Camera and lamps of an underwater vehicle each have a flat glass window, which a removable ring must hold in place. Datum: front face of the aluminium housing, z forward.
- Housing: M44 × 1 thread outside, z 0 to −6, then a 2 mm relief; behind it the housing is 46 mm across.
- Window: 36 mm diameter, 6 mm thick, in a seat 6.8 mm deep, with a 0.5 mm rubber gasket on each side. Each gasket is to be squeezed to 0.4 mm.
- An O-ring round the glass does the sealing; the ring must cover its groove, which reaches 39.6 mm across.
- Clear view: 30 mm, wide angle.
- The surrounding covers have holes of 49 mm or more.
- Depth 100 m; fresh and sea water.
- The glass must be replaceable.
- 6,000 a year.

Water pressure pushes the glass inward, so the ring never carries it. It only has to squeeze the gaskets, and by the same amount each time. I let its inner face stop on the housing's front: glass and two gaskets then share exactly 6.8 mm, however hard the ring is tightened.

The lip is 2.5 mm thick and leaves 30 mm open, so it overlaps the glass by 3 mm and hides the O-ring. Its edge opens at 45° to keep out of a wide view.

Outside it measures 48 mm, which leaves 2 mm of wall over the thread and at least 0.5 mm to the cover. The skirt is 7.5 mm long and stops 0.5 mm short of the housing's shoulder. Behind the lip a 2 mm relief gives the threading tool room to run out; 4 mm of thread still engage.

Turned from thick-walled 6061-T6 tube, it spares the core of a solid bar, but more than half of the tube still goes to chips: about 4.6 of 11 cm³ remain. Hard anodising protects it in the sea and matches the housing, so the two metals do not corrode each other.

A smooth ring could not be tightened or removed with the covers on: the 0.5 mm round it admits neither fingers nor a strap wrench. So its front face has two flat-bottomed holes for a pin spanner, 2.5 mm across and 1.5 mm deep, opposite each other on a 40 mm circle; they leave 1 mm of the lip under them.

The model, in CadQuery:

```python
"""Bezel."""

import cadquery as cq

FRONT_THREAD = 44
RELIEF = 2
APERTURE = 30
BEZEL_D, BEZEL_LIP, BEZEL_DEPTH = 48, 2.5, 7.5
SPANNER_CIRCLE, SPANNER_HOLE, SPANNER_DEPTH = 40, 2.5, 1.5  # two flat-bottomed holes for a pin spanner


def turned(*profile):
    """A solid about z from the corners (r, z) of its half section."""
    return cq.Workplane("XZ").polyline(profile).close().revolve(360, (0, 0, 0), (0, 1, 0))


BEZEL_MOUTH = [(APERTURE / 2, 0.7), (APERTURE / 2 + BEZEL_LIP - 0.7, BEZEL_LIP)]
BEZEL_OUTSIDE, BEZEL_RELIEF_D = [(BEZEL_D / 2 - 1, BEZEL_LIP), (BEZEL_D / 2, BEZEL_LIP - 1), (BEZEL_D / 2, -BEZEL_DEPTH)], FRONT_THREAD + 0.4

thread, relief = FRONT_THREAD / 2, BEZEL_RELIEF_D / 2
result = (
    turned((APERTURE / 2, 0), *BEZEL_MOUTH, *BEZEL_OUTSIDE, (thread, -BEZEL_DEPTH), (thread, -RELIEF), (relief, -RELIEF), (relief, 0))
    .faces(">Z")
    .workplane(origin=(0, 0, BEZEL_LIP))
    .pushPoints([(s * SPANNER_CIRCLE / 2, 0) for s in (1, -1)])
    .hole(SPANNER_HOLE, SPANNER_DEPTH)
)
```
